Links a welding robot's fourth and fifth joints. Datum: centre of the fourth joint's output face; X along that joint toward the hand, Y along the fifth.
- Fourth joint's output: 50 mm across, facing +X, standing 3 mm into the link. Four M6 threads on a 40 mm circle; a locating pin with a 4 mm shank 20 mm off the axis.
- Fifth joint's output: the same pattern, facing +Y, at X 170, Y 51.
- The hand turns ±130° about the fifth axis. Its drum is 100 mm across, from Y −50 to 43; its neck is 85 mm across.
- Motor leads cross from one hollow shaft (14 mm bore) to the other. They must be reachable for fitting, and covered.
- Rubber caps for 62 mm bores are in stock.
- Peak torque 56 N m at either joint.
- Spatter; 12 a year.

With one arm instead of two, the hand goes on from the side and the leads need only one path. The shape is a cup on the fourth joint that runs into an arm beside the hand. For 12 a year I sand cast it in A356.

A single core forms the cup's 56 mm hollow, which gives access to the screws. Its mouth takes a 62 mm rubber cap. The cup is 92 mm across and ends at X 66, so its rounded rim clears the hand's neck by more than 10 mm at 130°.

The lead way is milled from outside: a slot 22 wide and 18 deep, ending in a round room of 54 mm over the fifth joint. This leaves 8 mm under the screw heads, and a flat cover closes it. Beside the room stand two flanks of about 19 by 29 mm. Alone they carry 56 N m at 56,000 / 5,330 = 11 MPa. The arm's inner face is milled at Y 48, 5 mm clear of the drum.

The part in build123d (millimetres):

```python
"""Wrist fork. X runs along J4 and Y along J5; the cables cross from the cup into a way under the side cover."""

import functools
import math
from bisect import bisect
from itertools import accumulate
from types import SimpleNamespace as Sizes
from build123d import *

def circle(pcd, n, start=None, x=0, y=0):
    """A bolt circle; unless start is given, its holes straddle the x axis."""
    turns = [math.radians((180 / n if start is None else start) + 360 * k / n) for k in range(n)]
    return [(x + pcd / 2 * math.cos(t), y + pcd / 2 * math.sin(t)) for t in turns]


PITCH = {2: 0.4, 2.5: 0.45, 3: 0.5, 4: 0.7, 5: 0.8, 6: 1, 8: 1.25, 10: 1.5, 12: 1.75, 16: 2, 20: 2.5, 24: 3}
CLEAR = {2: 2.4, 2.5: 2.9, 3: 3.4, 4: 4.5, 5: 5.5, 6: 6.6, 8: 9, 10: 11, 12: 13.5, 16: 17.5, 20: 22, 24: 26}
FORK_L = 170
PIN_8 = Sizes(d=8, head=10, tip=6, land=1.6, shank=6, shank_l=9)  # diamond locating pins to DIN 6321, form C
PIN_6 = Sizes(d=6, head=7, tip=4, land=1, shank=4, shank_l=6)
PIN_PRESS = 0.02
MAIN = Sizes(name="Main", flange=170, flange_t=16, holes=circle(152, 8), m=8, screw=30, body=134, depth=42, out=120, out_z=28, out_pcd=90, out_n=8, out_m=10, out_screw=30, wall=15, spot_face=22,
             pin=PIN_8, tube=32, tube_wall=1.5, port=44, bore=34, spigot=38, seat=62, shaft_pcd=52, shaft_m=4, shaft_screw=45, journal=40, tail=38, race=62, race_w=12,
             stator=100, stack=34, ends=6, gap=75, slots=24, housing=124, tie_pcd=112, tie_m=6, tie_screw=75, brake=96, brake_l=24, brake_pcd=84, brake_m=4, brake_screw=35,
             encoder=64, plug=(20, 16), plug_l=30, plug_r=42, plug_screw=8, lead=6, flat=18, cable=7)
WRIST = Sizes(name="Wrist", flange=84, flange_t=7, holes=circle(74, 6), m=3, screw=14, body=64, depth=28, out=50, out_z=20, out_pcd=40, out_n=4, out_m=6, out_screw=16, wall=8, spot_face=13,
              pin=PIN_6, tube=15, tube_wall=0.5, port=18, bore=16, spigot=20, seat=31, shaft_pcd=26.5, shaft_m=2, shaft_screw=22, journal=20, tail=19.5, race=32, race_w=7,
              stator=50, stack=14, ends=4, gap=38, slots=18, housing=63, tie_pcd=56.5, tie_m=2.5, tie_screw=40, brake=50, brake_l=14, brake_pcd=42, brake_m=2.5, brake_screw=20,
              encoder=34, plug=(8.4, 7), plug_l=15, plug_r=26, plug_screw=6, lead=4, flat=9, cable=4.5)
for size in (MAIN, WRIST):  # levels along the axis, from the reducer's seat
    size.stack_z = -size.depth - 2 - size.ends
    size.shield_z = size.stack_z - size.stack - size.ends - 2
    size.brake_z = size.shield_z - size.race_w - 2
    size.back_z = size.brake_z - size.brake_l
    size.input_z = -size.depth - 2.5
    size.out_holes, size.pin_hole = circle(size.out_pcd, size.out_n), [(size.out_pcd / 2, 0)]
    size.pin_seat = round(size.pin.shank - PIN_PRESS, 2)
    size.ties, size.shaft_holes, size.brake_holes = circle(size.tie_pcd, 4), circle(size.shaft_pcd, 4), circle(size.brake_pcd, 3, 60)
    size.lead_hole = circle(size.brake_pcd, 1, 140)
    size.encoder_holes = circle(size.encoder + 8, 1, 10) + circle(size.encoder + 8, 1, 220)
    size.plug_hole, size.encoder_plug = circle(size.brake_pcd, 1, 114), circle(2 * size.plug_r - 6, 1, 45)[0]
RECESS = 3
LEAD_IN = 0.8
FIT = 0.04
STOCK, PRINT_L = 3, 35
FORK_ROWS = [(8, 2, 40, -22, 22, 3, 0), (26, 6, 66, -33, 33, 4, 0), (46, 18, 81, -39, 39, 5, 0), (80, 38, 81, -39, 39, 5, 0), (115, 45, 81, -40, 40, 5, 0),
             (160, 45, 81, -46, 46, 5, 0), (217, 45, 81, -47, 47, 5, 0)]
FORK_D, FORK_CUP, FORK_CUP_L, FORK_EAR, FORK_FACE, FORK_PORT_X, FORK_WAY, FORK_ROOM = 92, 56, 66, 51, 77, 48, 22, 54
SERVICE_BORE, SERVICE_DEPTH = 62, 9
FORK_COVER_HOLES = [(x, y) for x in (72, 132) for y in (-18, 18)]
FORK_RELIEF = 124


def block(x0, x1, y0, y1, z0, z1, mode=Mode.ADD):
    with Locations(((x0 + x1) / 2, (y0 + y1) / 2, (z0 + z1) / 2)):
        Box(x1 - x0, y1 - y0, z1 - z0, mode=mode)


def rounds(d, spots, z0, z1, on=Plane.XY, mode=Mode.ADD):
    with Locations(*[on.location * Pos(x, y, (z0 + z1) / 2) for x, y in spots]):
        Cylinder(d / 2, abs(z1 - z0), mode=mode)


def holes(d, spots, z0, z1, on=Plane.XY):
    rounds(d, spots, z0, z1, on, Mode.SUBTRACT)


def blind_taps(m, spots, mouth, end, on=Plane.XY):
    """Threads from mouth to end, with the tap drill three pitches deeper."""
    holes(m, spots, mouth, end, on)
    holes(tap_drill(m), spots, end, end + math.copysign(3 * PITCH[m], end - mouth), on)


def tap_drill(m):
    return round(m - PITCH[m] + 0.001, 2 if m < 3 else 1)


def spun(profile, on=Plane.XY):
    """A solid of revolution about the plane's normal. Points: radius, height, and the radius of an arc that leads there."""
    with BuildPart() as solid:
        with BuildSketch(Plane(on.origin, on.x_dir, -on.y_dir)):
            with BuildLine():
                for a, b in zip(profile, profile[1:] + profile[:1]):
                    RadiusArc(a[:2], b[:2], b[2]) if len(b) > 2 else Line(a[:2], b)
            make_face()
        revolve(axis=Axis(on.origin, on.z_dir))
    return solid.part


CENTRE = [(0, 0)]
X, Y, Z = Vector(1, 0, 0), Vector(0, 1, 0), Vector(0, 0, 1)


def outline_at(x, y0, y1, z0, z1, n, mid, slope, side):
    """The outline across X at x: y0 to y1 wide at height mid, z0 to z1 high. n: 2 an ellipse, 3 full, 6 nearly square; (above, below) if they differ. Both halves lean in from mid by slope, the draft."""
    y, half, edges = (y0 + y1) / 2, (y1 - y0) / 2, []
    for high, power in zip((z1 - mid, z0 - mid), n if isinstance(n, tuple) else (n, n)):
        if abs(high) < 1e-6:
            edges.append(Edge.make_line((x, y1, mid), (x, y0, mid)))
            continue
        lean = min(slope * abs(high), 0.6 * half)
        turns = [k * math.pi / 400 for k in range(401)]
        rise = [abs(math.sin(t)) ** (2 / power) if 0 < k < 400 else 0 for k, t in enumerate(turns)]
        fine = [Vector(x, y + (half - lean * r) * math.copysign(abs(math.cos(t)) ** (2 / power), math.cos(t)), mid + high * r) for t, r in zip(turns, rise)]
        run = [0, *accumulate((b - a).length for a, b in zip(fine, fine[1:]))]
        spots = [(bisect(run, s := run[-1] * k / 12) - 1, s) for k in range(1, 12)]
        points = [fine[0], *(fine[i] + (fine[i + 1] - fine[i]) * ((s - run[i]) / (run[i + 1] - run[i])) for i, s in spots), fine[-1]]
        ways = [Vector(0, -lean, way * high).normalized() * (run[-1] / 12) for way in (1, -1)]
        edges.append(Edge.make_spline(points, ways, parameters=list(range(13)), scale=False))
    return Wire([edges[side < 0], Edge.make_line((x, y0, mid), (x, y1, mid))] if side else edges)


def rounded(s, depth, how):
    """Rows that close the end s over depth: a "dome", a barrel about "y" or "z" (which narrows at its tip, for draft), or "flat" with an edge of that radius."""
    x, y0, y1, z0, z1, n, mid = s
    y, out = (y0 + y1) / 2, []
    for f in (0.12, 0.2, 0.3, 0.4, 0.5, 0.6, 0.7, 0.8, 0.87, 0.93, 0.97, 0.99, 1):
        fy, fz = {"dome": (f, f), "y": (1, f), "z": (f, 1 - (1 - f) ** 4 * 1.3), "flat": (1, 1)}[how]
        edge = abs(depth) * (1 - f) * (how == "flat")
        out.append((x + depth * (1 - math.sqrt(1 - f * f)), y + (y0 - y) * fy + edge, y + (y1 - y) * fy - edge, mid + (z0 - mid) * fz + edge, mid + (z1 - mid) * fz - edge, n, mid))
    return out


def even(rows):
    """Rows at even steps, on curves that pass through the given ones and never overshoot them: a loft through uneven sections bulges."""
    flat = [(*r[:5], *(r[5] if isinstance(r[5], tuple) else (r[5], r[5])), r[6]) for r in rows]
    steps = [math.hypot(b[0] - a[0], max(abs(v - u) for u, v in zip(a[1:5], b[1:5]))) for a, b in zip(flat, flat[1:])]
    rates = [[(v - u) / h for u, v in zip(a, b)] for a, b, h in zip(flat, flat[1:], steps)]
    slopes = [rates[0], *([2 * p * q / (p + q) if p * q > 0 else 0 for p, q in zip(a, b)] for a, b in zip(rates, rates[1:])), rates[-1]]
    out, count = [], min(max(round(sum(steps) / 15), 20), 40)
    for i in range(count):
        s, k = i * sum(steps) / (count - 1), 0
        while k < len(steps) - 1 and s > steps[k]:
            s, k = s - steps[k], k + 1
        t, h = s / steps[k], steps[k]
        r = [(1 + 2 * t) * (1 - t) ** 2 * a + t * (1 - t) ** 2 * h * p + t * t * (3 - 2 * t) * b + t * t * (t - 1) * h * q for a, b, p, q in zip(flat[k], flat[k + 1], slopes[k], slopes[k + 1])]
        out.append((*r[:5], (r[5], r[6]), r[7]))
    return out


def laid(rows, wall, start, end, past):
    rows = [(*r[:5], r[5] if len(r) > 5 else 2.5, r[6] if len(r) > 6 else (r[3] + r[4]) / 2) for r in rows]
    if wall:
        slope = lambda k, i: (rows[min(k + 1, len(rows) - 1)][i] - rows[max(k - 1, 0)][i]) / (rows[min(k + 1, len(rows) - 1)][0] - rows[max(k - 1, 0)][0])
        rows = [(r[0], *(r[i] + wall * math.hypot(1, slope(k, i)) * (1 if i % 2 else -1) for i in range(1, 5)), *r[5:]) for k, r in enumerate(rows)]
    for way, how in ((1, start), (-1, end)):
        first, rest = (rows[0], rows[1:]) if way > 0 else (rows[-1], rows[-2::-1])
        first = (first[0] + way * (wall if how else -past * bool(wall)), *first[1:])
        rows = ((rounded(first, way * max(how[0] - wall, 1), how[1]) if how else [first]) + rest)[::way]
    return even(rows)


def lofted(rows, wall=0.0, start=None, end=None, side=0, past=1.0, draft=1.5, at=Plane.XY):
    """A smooth solid along X through rows (x, y0, y1, z0, z1, n, mid); n and mid may be left off; mid = z0 (a flat bottom) is for solid bodies with square or dome ends only.
    start, end: (depth, "dome", "y", "z" or "flat") closes that end inside the first or last x, round or with an edge radius, and the next row lies further in than depth; None cuts it square and leaves it open.
    With wall: the room inside, which runs past an open end. side: 1 or -1 gives only what lies above or below mid; a room then reaches 1 past it, so that a half shell is the one less the other. at: where X, Y and Z lie."""
    rows = [(*r[:6], r[6] - side * bool(wall)) for r in laid(rows, wall, start, end, past)]
    near = [(rows[max(k - 1, 0)], rows[min(k + 1, len(rows) - 1)]) for k in range(len(rows))]
    steep = [min(math.hypot(1, max(abs(b[1] - a[1]), abs(b[2] - a[2])) / (b[0] - a[0])), 4) for a, b in near]
    return Solid.make_loft([at * outline_at(*r, math.tan(math.radians(draft)) * s, side) for r, s in zip(rows, steep)])


def core_print(d, depth, on):
    """An opening d across, from depth below a machined face out to its tapered print."""
    return spun([(0, -depth), (d / 2, -depth), (d / 2, STOCK), (d / 2 - 3, STOCK + PRINT_L), (0, STOCK + PRINT_L)], on)


def drafted_end(body, on):
    """Leans an end face that stands upright in the mould back by a degree, from the parting at z = 0."""
    h, across = 120, on.z_dir.cross(Z)
    back = -h * math.tan(math.radians(1))
    wedge = Wire.make_polygon([on.origin + on.z_dir * out + Z * up - across * h for out, up in ((0, 0), (back, h), (10, h), (10, -h), (back, -h))])
    return body.cut(Solid.extrude(Face(wedge), across * 2 * h))


def casting(outside, room, prints):
    add(outside)
    for hollow in (*room, *prints):
        add(hollow, mode=Mode.SUBTRACT)


def faced(d, on, stock=STOCK):
    holes(d, CENTRE, 0, stock + 2, on)


def seat_bore(d, depth, on):
    add(spun([(0, -depth), (d / 2, -depth), (d / 2, -LEAD_IN), (d / 2 + LEAD_IN, 0), (0, 0)], on), mode=Mode.SUBTRACT)


def service_seat(on):
    holes(SERVICE_BORE, CENTRE, -SERVICE_DEPTH, SERVICE_DEPTH, on)


def rim_of(on):
    """The face round the recess that takes a reducer's output at on."""
    return Plane(on.origin - on.z_dir * RECESS, on.x_dir, -on.z_dir)


def output_seat(s, on, spot_faced=True):
    """Pilot recess, screw holes, the diamond pin's seat and cable port; on lies on the output and looks into the link."""
    seat_bore(s.out + FIT, RECESS, rim_of(on))
    holes(CLEAR[s.out_m], s.out_holes, 0, s.wall + 3, on)
    holes(s.pin_seat, s.pin_hole, 0, s.wall + 3, on)
    holes(s.port, CENTRE, 0, s.wall + 3, on)
    if spot_faced:
        holes(s.spot_face, s.out_holes, s.wall, s.wall + 3, on)


J4_OUTPUT = Plane((0, 0, 0), -Y, X)
J5_OUTPUT = Plane((FORK_L, FORK_EAR, 0), X, Y)
FORK_SIDE = Plane((0, FORK_FACE, 0), X, Y)
FORK_MOUTH = Plane((FORK_CUP_L, 0, 0), Y, X)


@functools.cache
def wrist_fork_casting():
    r = FORK_D / 2
    cup = spun([(0, -10), (r, -10), (r, FORK_CUP_L - 11), (r - 12, FORK_CUP_L + 1, -12), (0, FORK_CUP_L + 1)], J4_OUTPUT)
    cup = drafted_end(drafted_end(cup, FORK_MOUTH), rim_of(J4_OUTPUT).offset(STOCK))
    return lofted(FORK_ROWS, end=(47, "y")).fuse(cup), [], [core_print(FORK_CUP, FORK_CUP_L - WRIST.wall - 2, FORK_MOUTH)]


with BuildPart() as p:
    casting(*wrist_fork_casting())
    faced(FORK_D + 6, rim_of(J4_OUTPUT))
    output_seat(WRIST, J4_OUTPUT)
    faced(FORK_RELIEF, rim_of(J5_OUTPUT))
    output_seat(WRIST, J5_OUTPUT, spot_faced=False)
    block(0, FORK_L + 60, FORK_FACE, FORK_FACE + 10, -60, 60, Mode.SUBTRACT)
    floor = FORK_EAR + WRIST.wall - FORK_FACE
    with BuildSketch(FORK_SIDE):
        SlotCenterPoint(((FORK_PORT_X + FORK_L) / 2, 0), (FORK_L, 0), FORK_WAY)
        with Locations((FORK_L, 0)):
            Circle(FORK_ROOM / 2)
    extrude(amount=floor, mode=Mode.SUBTRACT)
    holes(FORK_WAY - 1, [(FORK_PORT_X, 0)], -FORK_FACE, floor, FORK_SIDE)
    blind_taps(4, FORK_COVER_HOLES, 0, -10, FORK_SIDE)
    service_seat(FORK_MOUTH)

result = p.part
```
